Job: carry the four panel connectors at which a robot's wrist is unplugged from its forearm, so that the wrist can be built and tested by itself.

The piece sits across the inside of the forearm tube, whose bore is 86 mm. All positions are from the tube's axis. Two M4 hexagon spacers, 7 mm across flats, come from the wrist and end in one plane, 34 mm to the left and to the right. Two more spacers continue behind the piece; their M4 studs pass through it into the first pair.

There are two power and two signal connectors, one of each for either wrist motor. Each has an M12 × 1 thread, a 15 mm body and a nut 14 mm across flats. Fingers must get round the plugs.

Plugging pushes with up to 50 N on one connector. The tube is dry inside but may see traces of oil. Yearly need: 400.

This is a flat panel clamped between two pairs of spacers, so one laser-cut blank of 2 mm DC01 does it. It is deburred and blackened.

The connectors stand 12 mm either side of the middle, in rows at 22 mm above and 2 mm below the axis. That puts them 24 mm apart both ways and leaves 9 mm between the 15 mm bodies. Each side of the panel serves one motor. The connector holes are 12.4 mm, those for the studs 4.5 mm.

The outline is a band drawn round the connectors and the spacers, 80 mm wide and 48 mm high. Its ends stay 3 mm inside the tube's bore.

The weakest section runs through two connector holes, where 23 mm of sheet is left. A 50 N push there gives 34 N × 22 mm / 15.5 mm³ = 48 MPa in bending. The upper connectors stand 22 mm off the spacers' line and so twist the sheet as well, but mild steel bears both together.

The model, in CadQuery:

```python
"""Wrist bulkhead. The wrist's leads end on it, so that the wrist is built, sealed and tested aside, and plugged in as it goes on."""

import math
import cadquery as cq

SIDES = (1, -1)
CLEAR = {3: 3.4, 4: 4.5, 5: 5.5, 6: 6.6, 8: 9, 10: 11, 16: 18}
SHEET = 2
PANEL_PLAY = 0.4
BULKHEAD_STAYS = [(s * 34, 0) for s in SIDES]
WRIST_POWER, WRIST_SIGNAL = (12, 22), (12, -2)  # IEC 61076-2, M12, one of each to a side
WRIST_THREAD = 12


def hull(plane, circles):
    """The outline that a band encloses round circles (u, v, radius), listed anticlockwise."""
    def touch(circle, angle):
        return (circle[0] + circle[2] * math.cos(angle), circle[1] + circle[2] * math.sin(angle))

    pairs = list(zip(circles, circles[1:] + circles[:1]))
    normals = [math.atan2(b[1] - a[1], b[0] - a[0]) - math.acos((a[2] - b[2]) / math.dist(a[:2], b[:2])) for a, b in pairs]
    outline = cq.Workplane(plane).moveTo(*touch(circles[0], normals[-1]))
    for k, (a, b) in enumerate(pairs):
        sweep_angle = (normals[k] - normals[k - 1]) % math.tau
        outline = (
            outline
            .threePointArc(touch(a, normals[k] - sweep_angle / 2), touch(a, normals[k]))
            .lineTo(*touch(b, normals[k]))
        )
    return outline.close()


def bulkhead_blank():
    (stay, _), _ = BULKHEAD_STAYS
    half = [(*WRIST_SIGNAL, 12), (stay, 0, 6), (*WRIST_POWER, 12)]
    return (
        hull("XY", half + [(-y, z, r) for y, z, r in reversed(half)])
        .pushPoints(BULKHEAD_STAYS)
        .circle(CLEAR[4] / 2)
        .pushPoints([(s * y, z) for y, z in (WRIST_POWER, WRIST_SIGNAL) for s in SIDES])
        .circle((WRIST_THREAD + PANEL_PLAY) / 2)
    )


result = bulkhead_blank().extrude(SHEET)
```
